The base of a 10 kg robot arm: it joins the first joint to a flat mounting plate. All heights are from the plate.

- Plate: four M8 threads on a 170 mm circle; two 8 mm dowels on the same circle, 45° from the threads, standing 8 mm proud. Wires rise through a 40 mm hole in the centre.
- Joint above: a cup, 150 mm outside, bore 132 mm and 12.5 deep, whose rim must rest at 35.5 mm.
- Ten M4 screws enter through the cup toward the axis, 6.6 mm above its rim, evenly spaced, the first 18° from the dowel line.
- A 3 mm pin stands 4 mm out of the rim at 70.5 mm radius, on the dowel line.
- Peak loads: 330 N m tilting, 330 N m about the vertical axis.
- The M8 screws must be reachable with the arm in place.
- 50 a year.

Nearly every face is round and must share one axis, so the foot is turned from 6061 from both sides, drilled in a jig and anodised.

A flange 190 mm across and 14 thick puts the M8 screws outside the 150 mm body, where a key reaches them from above. The two dowel holes are blind, 10 mm deep.

On top a spigot of 131.88 mm enters the cup with 0.12 mm of play and ends 1 mm short of its floor, so the joint rests on the shoulder at 35.5 mm. Its wall is 7 mm thick and holds the ten M4 threads. Under 330 N m of tilt the most loaded screw is sheared by 4 × 330 / (10 × 0.132) = 1,000 N, about 114 MPa on its stress area of 8.8 mm². The 330 N m about the vertical axis adds 330 / (10 × 0.066) = 500 N at right angles to that. Together they make 1,118 N or 127 MPa, about a third of the 370 MPa at which a class 8.8 screw yields in shear. A 3.05 mm hole in the shoulder takes the clocking pin.

The inside is hollowed from below, which saves weight. A 5 mm web stays, with a 40 mm hole for the wires.

The part in CadQuery (millimetres):

```python
"""Foot."""

from math import hypot
import cadquery as cq

SHOULDER_HEIGHT = 128
CLOCK_PIN, CLOCK_PLAY = (3, 8), 0.05  # the clocking pin's diameter and length, and its play in the hole
SPIGOT_PLAY = 0.12

R, RIM, MOUTH = 75, 9, 79
COUPLING, SPIGOT, SPIGOT_WALL = 13.5, 11.5, 7
SCREW, SCREWS, SCREW_Z = 4, 10, 6.6
SPIGOT_R = R - RIM
SHOULDER_Z = -MOUTH - COUPLING  # where the next link's shoulder meets the output flange

FOOT_D, FOOT_T, FOOT_PCD, FOOT_DOWEL, FOOT_HOLE = 190, 14, 170, 8, 40
TOP = SHOULDER_HEIGHT + SHOULDER_Z


def chamfered(points):
    """A turned section's corners (r, z); a third number chamfers that corner."""
    out = []
    for before, here, after in zip([points[-1], *points], points, [*points[1:], points[0]]):
        if len(here) == 2:
            out.append(here)
            continue
        for other in (before, after):
            share = here[2] / hypot(other[0] - here[0], other[1] - here[1])
            out.append((here[0] + (other[0] - here[0]) * share, here[1] + (other[1] - here[1]) * share))
    return out


def foot_section():
    bore, r = SPIGOT_R - SPIGOT_WALL, SPIGOT_R - SPIGOT_PLAY / 2
    return [(R - 8, 0, 0.5), (FOOT_D / 2, 0, 0.5), (FOOT_D / 2, FOOT_T, 1), (R, FOOT_T, 1), (R, TOP, 0.3), (r, TOP), (r, TOP + SPIGOT, 0.5), (bore, TOP + SPIGOT),
            (bore, TOP - 4), (FOOT_HOLE / 2, TOP - 4, 0.5), (FOOT_HOLE / 2, TOP - 9, 0.5), (R - 8, TOP - 9)]


foot = cq.Workplane("XZ").polyline(chamfered(foot_section())).close().revolve(360, (0, 0, 0), (0, 1, 0))

foot_bolts = cq.Workplane("XY").polarArray(FOOT_PCD / 2, 45, 360, 4).circle(8.5 / 2).extrude(FOOT_T)
foot_dowels = (
    cq.Workplane("XY")
    .pushPoints([(FOOT_PCD / 2, 0), (-FOOT_PCD / 2, 0)])
    .circle((FOOT_DOWEL + 0.05) / 2)
    .extrude(10)
)

# The radial screws of the coupling
screw = cq.Solid.makeCylinder(SCREW / 2, SPIGOT_WALL + 3, cq.Vector(0, 0, 0), cq.Vector(-1, 0, 0))
coupling_screws = (
    cq.Workplane("XY", origin=(0, 0, TOP + SCREW_Z))
    .polarArray(SPIGOT_R + 1, 180 / SCREWS, 360, SCREWS)
    .eachpoint(lambda loc: screw.moved(loc), True)
)

# The dowel in the coupling's shoulder, between two screws
clock_hole = (
    cq.Workplane("XY", origin=(R - RIM / 2, 0, TOP))
    .circle((CLOCK_PIN[0] + CLOCK_PLAY) / 2)
    .extrude(-(CLOCK_PIN[1] / 2 + 1))
)

result = foot.cut(foot_bolts).cut(foot_dowels).cut(coupling_screws).cut(clock_hole)
```
